A hand drill's chuck is closed at the rear by this piece, which also screws it along the spindle. The datum is the rear face of the chuck's outer sleeve, 27 mm across, which has an M22 x 1 internal thread 9 mm deep. The spindle has a 3/8-24 UNF thread; its tip lies 18.5 mm ahead of the datum when the chuck is shut and 7.5 mm when open. On that tip rides a loose disc, 15 mm across and 3 mm thick, which must be stopped and centred at the open position. Spreading jaws, 22 mm across, then stand 10.5 mm ahead. The frame is 11.5 mm behind the datum when shut. Gripping a bit pulls on both threads with about 1.2 kN. The joint to the sleeve is tightened to 8 N m and stays shut. Quantity is 30,000 a year, for damp storage.

Both threads must share one axis, or the bit runs out. The piece is therefore turned from free-cutting steel, 11SMnPb30, with both threads cut in one chucking, and then plated.

A 25 mm flange, 4.5 mm thick, seats on the sleeve and leaves 7 mm to the frame. In front of it a 2 mm relief lets the M22 thread finish cleanly, and 7 mm of thread follows. The part ends 9 mm inside the sleeve, 1.5 mm short of the spread jaws.

The spindle thread is 12 mm long, about 11 turns, which shares the 1.2 kN widely. At its front end a nest, 15.4 mm across and 1.5 mm deep, stops the disc at the open position and keeps it centred when the chuck is off.

Two 3 mm holes, 17 mm apart in the rear face, take a pin spanner for the 8 N m.

The model, in CadQuery:

```python
"""Chuck back. z = 0 is the flange's rear face, 4.5 mm behind the datum, and z points to the bit.

Among the stations below, which fall toward the bit, the datum is shell_rear.
"""

from math import radians, tan
import cadquery as cq

edge = 0.4  # chamfer on turned edges
spindle_d = 9.525
jaw_tip = -120.5
shell_rear = -83
chuck_rear = -78.5
back_d = 25
jaw_length = 16
jaw_stroke = 11
shell_thread = 22
relief_d, relief_width = 20.5, 2
spanner_d, spanner_depth, spanner_span = 3, 3, 17
pusher_t = 3
nest_d, nest_depth = 15.4, 1.5  # keeps the pusher centred while the chuck is off its spindle
jaw_heel = jaw_tip + jaw_length
spindle_tip = jaw_heel + pusher_t
point_slope = tan(radians(31))  # of the floor that a 118 degree drill leaves
back_flange = chuck_rear - shell_rear
nest_floor = chuck_rear - spindle_tip - jaw_stroke
back_length = nest_floor + nest_depth


def drill_point(d):
    """Height of a 118 degree drill's point."""
    return d / 2 * point_slope


def drilled(d, depth):
    """The room that a drill leaves, up from z = 0."""
    return (
        cq.Workplane("XZ")
        .polyline([(0, 0), (d / 2, 0), (d / 2, depth), (0, depth + drill_point(d))])
        .close()
        .revolve(360, (0, 0), (0, 1))
    )


back = (
    cq.Workplane("XZ")
    .polyline([
        (spindle_d / 2, 0),
        (back_d / 2 - edge, 0),
        (back_d / 2, edge),
        (back_d / 2, back_flange),
        (relief_d / 2, back_flange),
        (relief_d / 2, back_flange + relief_width),
        (shell_thread / 2, back_flange + relief_width),
        (shell_thread / 2, back_length - 2 * edge),
        (shell_thread / 2 - 2 * edge, back_length),
        (nest_d / 2, back_length),
        (nest_d / 2, nest_floor),
        (spindle_d / 2, nest_floor),
    ])
    .close()
    .revolve(360, (0, 0), (0, 1))
)

# spanner holes
spanner_hole = drilled(spanner_d, spanner_depth)
for y in (-spanner_span / 2, spanner_span / 2):
    back = back.cut(spanner_hole.translate((0, y, 0)))

result = back
```
